- Guides the foot of a sliding aluminium spigot inside a pole, so that the head on top doesn't wobble.
- Pole: bore of 39 mm, aluminium. The ring slides 90 mm in it, by hand, a few times a week.
- Spigot: a seat of 32.6 mm diameter, 16.2 long, between the 36 mm spigot above and a 33.8 mm land at its foot. The ring goes on over the land and must stay without screws.
- It also carries a greased O-ring, 34 x 2.5 mm, which rubs in the pole to slow a released head. Squeeze: 10 to 15 %.
- Side load: up to 130 N when someone pushes the raised head.
- Dry indoor air, sometimes a drip of water.
- 300 a year.

The ring has to slide on aluminium and spring over a land, and acetal does both. It is turned from thick-walled tube.

The outside is 38.6 mm, so it runs in the pole with 0.4 mm of play. At 16 mm long it fills the seat but for 0.2. The bore of 32.7 must open by 1.1 mm to pass the land. A 3 mm slit lets it bend open instead of stretching, with a strain of roughly half a per cent, and it closes behind the land.

The O-ring's groove lies at mid-length, 3.4 wide, with a floor of 34.6 mm. The gap to the pole is (39 - 34.6)/2 = 2.2 mm, which squeezes the 2.5 mm cord by 12 %.

Beside groove and chamfers, 11.6 mm of length bears on the pole: 130/(38.6 x 11.6) = 0.3 MPa, very little for acetal.

The model, in CadQuery:

```python
"""Guide ring."""

import cadquery as cq

EDGE_BREAK = 0.5
RING_D, RING_BORE, RING_L, RING_SLIT = 38.6, 32.7, 16, 3
DRAG_SEAT_D = 34.6
DRAG_GROOVE = 3.4

ring = (
    cq.Workplane("XY")
    .circle(RING_D / 2)
    .extrude(RING_L)
    .edges("%CIRCLE")
    .chamfer(EDGE_BREAK)
    .faces(">Z")
    .workplane()
    .hole(RING_BORE)
)

# the drag ring's groove
groove = (
    cq.Workplane("XY")
    .workplane(offset=RING_L / 2)
    .circle(RING_D / 2)
    .circle(DRAG_SEAT_D / 2)
    .extrude(DRAG_GROOVE / 2, both=True)
)

# slit, so that it springs into its seat
slit = (
    cq.Workplane("XY")
    .box(RING_D / 2, RING_SLIT, RING_L, centered=(True, True, False))
    .translate((RING_D / 2, 0, 0))
)

result = ring.cut(groove).cut(slit)
```
